Under the moving plate of a small cross slide, an energy chain ends and its cables must be led on sideways. With the plate's underside as zero and x and y from the middle of the block that carries it, the plate has M5 threads at (70, -15) and (95, 15) and M4 threads at (132, -10) and (132, 10) for the chain's 44 mm wide end link, which hangs below. The block ends at x = 50, the next part below is 90 mm down, and the cables leave toward +y through a 30 mm grommet at x = 132, y = 75, 36 mm down; the pull stays under 50 N, and six are fitted a year.

The chain's end lies flat under the plate while the grommet stands upright beside it, so one piece of sheet with a single bend serves both.

- **Floor:** 120 × 110 mm, starting at x = 55, so 5 mm stays free to the block. Two 5.5 mm holes hold it to the plate. Two 4.5 mm holes let the chain's own screws pass through into the plate, which takes the chain's pull directly.
- **Flange:** 62 mm deep, with the 30 mm hole 36 mm down. It ends 28 mm above the part below.
- **Open side:** the opposite edge has no flange, so the chain can enter there.
- **Outer end:** the floor stops straight at x = 175. No screw, cable or neighbour needs sheet beyond that, and a tongue 50 mm wide and 80 mm long there would add 94 g to the moving plate.
- **Making:** 3 mm DC01, stiff enough without ribs, laser cut with all its holes, folded at a 3 mm inside radius and painted.

CAD program (build123d, mm):

```python
"""Cable anchor. It hangs upside down under the cross slide plate, and carries the U chain's end."""

from types import SimpleNamespace as Sizes
from build123d import *

Y = Vector(0, 1, 0)
Z = Vector(0, 0, 1)
CLEAR = {3: 3.4, 4: 4.5, 5: 5.5, 6: 6.6, 8: 9, 10: 11, 12: 13.5}
TRAY = Sizes(t=1.5, bridge=(1100, 108, 22), cradle=(970, 90, 46), bridge_screws=(-500, 0, 500), cradle_screws=(-300, 300), cradle_x=-32, cradle_y=-70, hole_x=146, hole_y=135, hole=60)
CHAIN_END = Sizes(length=44, wall=3, screws=(-12, -32))
U_CHAIN = Sizes(name="U", width=44, height=28, radius=55, length=1100, strands=3, on_side=False, bodies=("cradle", "top saddle"), fixed=10, moving=-22)
CRADLE = Sizes(half=1075, front=-60, second=32, low=-485, high=430, rear=300, rear_z=140, bars_z=(-415, 280), clamp_y=740)
U_X = -160
ANCHOR = Sizes(length=120, ys=(-35, 75), depth=62, t=3, x=115, eye=30, eye_z=36, screws=(-45, -20))


def at(point, way=Z, across=None):
    """A place whose z axis points along way."""
    return Plane(origin=point, z_dir=way, x_dir=across).location


def span(size, centre=0):
    return (centre - size / 2, centre + size / 2)


def block(xs, ys, zs, mode=Mode.ADD):
    with Locations((min(xs), min(ys), min(zs))):
        Box(*(abs(b - a) for a, b in (xs, ys, zs)), align=Align.MIN, mode=mode)


def bosses(points, way, d, length, mode=Mode.ADD):
    with Locations(*[at(p, way) for p in points]):
        Cylinder(d / 2, length, align=(Align.CENTER, Align.CENTER, Align.MIN), mode=mode)


def holes(points, way, d, depth):
    """Holes in a face that looks along way."""
    bosses(points, -way, d, depth, Mode.SUBTRACT)


def channel(plane, width, depth, t, length):
    """Sheet bent to a U at an inside radius of one thickness, centred on the plane."""
    with BuildSketch(plane) as section:
        with Locations((0, depth)):
            RectangleRounded(width, 2 * depth, 2 * t)
            RectangleRounded(width - 2 * t, 2 * (depth - t), t, mode=Mode.SUBTRACT)
            Rectangle(width, depth, align=(Align.CENTER, Align.MIN), mode=Mode.SUBTRACT)
    extrude(section.sketch, length / 2, both=True)


def chain_screws(mouth, along):
    """The screws of an end link whose chain leaves from mouth."""
    return [tuple(Vector(mouth) + along * x) for x in CHAIN_END.screws]


U_CHAIN_X = CRADLE.front - TRAY.cradle_x
ANCHOR_SCREWS = [(ANCHOR.x + x, y, 0) for x, y in zip(ANCHOR.screws, (-15, 15))]

a, (near, far) = ANCHOR, ANCHOR.ys
with BuildPart() as anchor:
    channel(Plane.YZ.offset(a.x), 2 * far, a.depth, a.t, a.length)
    block(span(a.length, a.x), (-near, far), (0, a.depth), Mode.SUBTRACT)
    holes([(x, -y, 0) for x, y, _ in ANCHOR_SCREWS], -Z, CLEAR[5], a.t)
    holes(chain_screws((U_CHAIN_X - U_X, -U_CHAIN.moving, 0), Y), -Z, CLEAR[4], a.t)
    holes([(U_CHAIN_X - U_X, -far, a.eye_z)], -Y, a.eye, a.t)

result = anchor.part
```
